- Joins a landing leg to the underside of a floating drone's arm.
- Datum: x along the arm from the drone's centre; z = 0 at the flat pad on the hull, z up.
- Leg: carbon tube, 6.35 mm outside. Its axis crosses the pad's plane at x 129.7 and leans outward 32° from vertical going down. Its upper end lies 5 mm above the pad's plane. It is bonded in.
- Hull: pocket 14.9 x 10.1 mm at its floor, 8.2 mm deep, centred on x 128.6. Blind M3 threads at x 131, y ±9.2 and at x 117, y 0.
- Load: 33 N upward on the foot, at x 175, in a hard landing.
- Salt water, stones, cold.
- 12,000 a year.

The foot stands 46 mm outboard of the socket, so this part mostly resists bending. I mould it in glass-filled nylon, which is tough and stiff enough and doesn't rust.

The leg goes 17 mm deep into a sleeve 10.4 mm across. The moment at the mouth is 33 x 40 = 1.3 N m, and over two thirds of that depth it makes side forces of about 115 N. The bore opens slightly toward the mouth, for the mould and for adhesive, and is closed at the top as a stop.

A spigot 8 mm high carries the sleeve up into the hull's pocket. It places the socket across the arm and takes side load that way off the screws. Along the arm it has at least 0.3 mm of play each way and the screws only 0.2 mm, so there the screws place the socket and take the side load.

The flange is 3 mm thick with three screw holes. In a landing it tips about its outer edge and pulls the inner screw with about 80 N, so that screw stands far inboard.

The mould opens along the leg, so the flange's edges lean with it and no slide is needed. The screw holes stand upright and are drilled afterwards.

The model, in CadQuery:

```python
"""Leg socket. Here z = 0 is the hull's seam, 30.5 mm above the pad."""

import math
import cadquery as cq

SEAM = 108
DRAFT = 1
CLEAR_3 = 3.4
FOOT_AT = 124
LEG_LEAN = 32
GEAR_TUBE_D = 6.35
SLEEVE_D = 9
LEG_START = 6.5
LEG_L = 85.5
GLUE_GAP = 0.1
SOCKET_D, SOCKET_MOUTH = 10.4, 75
LEG_PAD_Z = -30.5
SOCKET_SPIGOT = 8
SOCKET_SPIGOT_D = 9.8
SOCKET_EAR_AT, SOCKET_EAR_Y, SOCKET_TAIL_AT, SOCKET_EAR_R, SOCKET_EAR_T = 131, 9.2, 117, 4.1, 3


def turned(*profile):
    """A solid of revolution about z, from (radius, z) corners."""
    return cq.Workplane("XZ").polyline(profile).close().revolve(360, (0, 0, 0), (0, 1, 0))


def post(d, z0, z1, draft=0.5):
    """A round boss or hole, d across at z0, that widens toward z1 by its draft."""
    grown = d / 2 + abs(z1 - z0) * math.tan(math.radians(draft))
    return turned((0, z0), (d / 2, z0), (grown, z1), (0, z1))


SOCKET_SCREWS = [(SOCKET_EAR_AT, -SOCKET_EAR_Y), (SOCKET_EAR_AT, SOCKET_EAR_Y), (SOCKET_TAIL_AT, 0)]


def flange_outline(grow, z, shift=0):
    """The three-cornered outline round a leg socket's screws."""
    return (
        cq.Workplane("XY", origin=(shift, 0, z))
        .polyline(SOCKET_SCREWS)
        .close()
        .offset2D(SOCKET_EAR_R + grow)
        .val()
    )


SKID_Z = SLEEVE_D / 2
FOOT = cq.Vector(FOOT_AT * math.sqrt(2), 0, SKID_Z - SEAM)  # where a leg's axis meets its skid, under the arm on +x


def leg_seat(body):
    """Moves a body from the z axis onto the leg's axis."""
    return body.rotate((0, 0, 0), (0, 1, 0), -LEG_LEAN).translate(FOOT)


def above(z):
    """A block that clears away everything over the height z."""
    return cq.Workplane("XY", origin=(FOOT_AT, 0, z)).box(100, 100, 100, centered=(True, True, False))


SOCKET_SHEAR = SOCKET_EAR_T / 2 * math.tan(math.radians(LEG_LEAN))


def socket_bore():
    return leg_seat(post(GEAR_TUBE_D + GLUE_GAP / 2, LEG_START + LEG_L, SOCKET_MOUTH - 5, draft=0.6))


def socket_blank():
    """A sleeve round the leg, with a slanted flange that lies on the hull."""
    top = LEG_START + LEG_L + 2
    flange = cq.Solid.makeLoft(
        [
            flange_outline(0.05, LEG_PAD_Z, -SOCKET_SHEAR),
            flange_outline(0, LEG_PAD_Z - SOCKET_EAR_T, SOCKET_SHEAR),
        ],
        True,
    )
    return (
        leg_seat(post(SOCKET_D, SOCKET_MOUTH, top, draft=DRAFT))
        .cut(above(LEG_PAD_Z))
        .union(leg_seat(post(SOCKET_SPIGOT_D, top, SOCKET_MOUTH + 1, draft=0.6)))
        .cut(above(LEG_PAD_Z + SOCKET_SPIGOT))
        .union(cq.Workplane(obj=flange))
        .cut(socket_bore())
    )


screw_holes = (
    cq.Workplane("XY", origin=(0, 0, LEG_PAD_Z - SOCKET_EAR_T - 1))
    .pushPoints(SOCKET_SCREWS)
    .circle(CLEAR_3 / 2)
    .extrude(SOCKET_EAR_T + 2)
)

result = socket_blank().cut(screw_holes)
```
